- Job: pass a toy's motor torque to a notched flange, and slip when a child blocks the legs.
- Must slip between 20 and 30 mN m at this wheel; it turns at 140 rpm, greased.
- Driven by a 10-tooth pinion, module 0.5, 20 degrees, 14.5 mm away; reduction 4.8 to 1.
- Sits loose on a plastic sleeve, 4.8 mm across.
- Datum: the flange's face. The flange is 15 mm across and has six radial notches from 4.6 mm radius to its rim, 0.5 mm deep, with 45 degree flanks and a 0.7 mm floor.
- A coil spring (5.0 mm inside, 5.8 outside, 9.2 free, 0.47 N/mm) pushes the wheel to the flange; its far seat lies 6.5 mm from the datum.
- Another wheel turns 2.8 mm from the datum.
- 100,000 a year.

The ratio and the centre distance give 48 teeth. Acetal suits a wheel that rubs on its sleeve and rides over notches, and injection moulding forms teeth and ridges in one shot.

The wheel is 2 mm wide. That leaves 0.8 mm to the next wheel and compresses the spring by 4.7 mm, to 2.2 N.

Three ridges, 0.5 mm high with 45 degree flanks, stand on the flange side between 5 and 7 mm radius. Three always seat together, and six notches let them catch again every 60 degrees. With friction of 0.2 they start to climb at 2.2 N x 7 mm x tan(45° + 11°) = 23 mN m. At the crest the spring is 0.5 mm shorter and the wheel also rubs on it, which makes 27 mN m. Both lie within the band.

The 5.0 mm bore turns freely on the sleeve, and its lead-in is on the ridged side, which goes on first. The other face stays flat for the spring.

The model, in CadQuery:

```python
"""Clutch wheel. z = 0 is the flat face that the spring bears on; the datum, the flange's face, lies at z = 2."""

from math import acos, cos, degrees, radians, sin, tan
import cadquery as cq

LEAD_IN = 0.3
MODULE, BACKLASH = 0.5, 0.1
CLUTCH_TEETH = 48
WHEEL_W = 2
CLUTCH_SLEEVE_D = 4.8
DOG_H = 0.5
DOG_SPAN = (5, 7)


def toothed(count, width):
    """An involute spur gear of 20 degrees, with a tooth on +x."""
    pitch = MODULE * count / 2
    base, tip, root = pitch * cos(radians(20)), pitch + MODULE, pitch - 1.25 * MODULE

    def half(r):
        pressure = acos(base / r)
        return 90 / count + degrees(tan(radians(20)) - radians(20) - tan(pressure) + pressure - BACKLASH / 4 / pitch)

    def at(k, r, way):
        angle = radians(360 * k / count + way * half(r))
        return r * cos(angle), r * sin(angle)

    outline = cq.Workplane("XY").moveTo(*at(0, root, -1))
    for k in range(count):
        outline = (
            outline.threePointArc(at(k, pitch, -1), at(k, tip, -1))
            .lineTo(*at(k, tip, 1))
            .threePointArc(at(k, pitch, 1), at(k, root, 1))
        )
        if k < count - 1:
            outline = outline.lineTo(*at(k + 1, root, -1))
    return outline.close().extrude(width)


def dogs(count, z, span):
    """The clutch's ridges between two radii, with flanks of 45 degrees."""
    crest, foot = 0.3, 0.7 + DOG_H
    ridge = (
        cq.Workplane("YZ", origin=(span[0], 0, z))
        .polyline([(-foot, -0.4), (foot, -0.4), (crest, DOG_H), (-crest, DOG_H)])
        .close()
        .extrude(span[1] - span[0])
    )
    return [ridge.rotate((0, 0, 0), (0, 0, 1), 360 * k / count) for k in range(count)]


def lead_in(mouth, d):
    wide, narrow = d / 2 + LEAD_IN + 0.05, d / 2 - 0.05
    return (
        cq.Workplane("XZ")
        .polyline([(0, mouth), (wide, mouth), (narrow, mouth - LEAD_IN), (0, mouth - LEAD_IN)])
        .close()
        .revolve(360, (0, 0, 0), (0, 1, 0))
    )


wheel = toothed(CLUTCH_TEETH, WHEEL_W)
for dog in dogs(3, WHEEL_W, DOG_SPAN):
    wheel = wheel.union(dog)
wheel = wheel.faces("<Z").workplane(origin=(0, 0, 0)).hole(CLUTCH_SLEEVE_D + 0.2)
wheel = wheel.cut(lead_in(WHEEL_W, CLUTCH_SLEEVE_D + 0.2))

result = wheel
```
